- A user treads on this cross bar to free the folding handle of a lift table. It works a pawl on each side at once.
- Datum: the table's centreline.
- Pawls: 27 mm wide, centred 196 each side. They carry the bar 22 mm from their pivots and swing 45 degrees.
- Brackets: each pawl sits in a fixed U bracket, from 178.6 to 213.4 each side. The bar passes through curved slots whose ends stop it. Slots and pawl holes will be cut to suit.
- It must stay in place endways without clamping the brackets.
- Load: a shoe anywhere along it, up to 800 N with the bar at its stop, without staying bent.
- Room: 250 each side.
- 1,500 a year.

A foot in the middle of the bar is the hard case. Between the brackets the span is 357 mm, so 800 N gives 800 x 357 / 4 = 71 N·m.

- **Diameter and steel:** in a 10 mm bar that is 727 MPa. S355 would stay bent from about 390 N. I use 42CrMo4, quenched and tempered to 32 HRC, which yields at about 850 MPa and lets the slots stay narrow.
- **Ends:** turned down and threaded M8 for a washer and lock nut. The nuts tighten on shoulders 214.4 from the centreline, 1 mm outside the brackets, so the bar can't come out and still moves freely.
- **Length:** 464 mm, 232 each side.

It is a sawn length of bright bar, turned at the ends only. Heat treatment can warp so slim a bar, so it is straightened before zinc plating.

CAD program (CadQuery, mm):

```python
"""Latch bar."""

import cadquery as cq

T10 = 3.42
HANDLE_Y = 196
BRACKET_W = 28 + 2 * T10
LATCH_D, LATCH_THREAD, LATCH_Y, LATCH_SHOULDER = 10, 8, 232, HANDLE_Y + BRACKET_W / 2 + 1


def turned(*outline):
    """Revolved about z from (diameter, z) corners."""
    return (
        cq.Workplane("XZ")
        .polyline([(d / 2, z) for d, z in outline])
        .close()
        .revolve(360, (0, 0), (0, 1))
    )


y, d = LATCH_SHOULDER, LATCH_THREAD
end = [(LATCH_D, y), (d - 1.8, y), (d - 1.8, y + 2), (d, y + 2), (d, LATCH_Y - 0.6), (d - 1.2, LATCH_Y), (0, LATCH_Y)]

result = turned(*[(d, -z) for d, z in reversed(end)], *end)
```
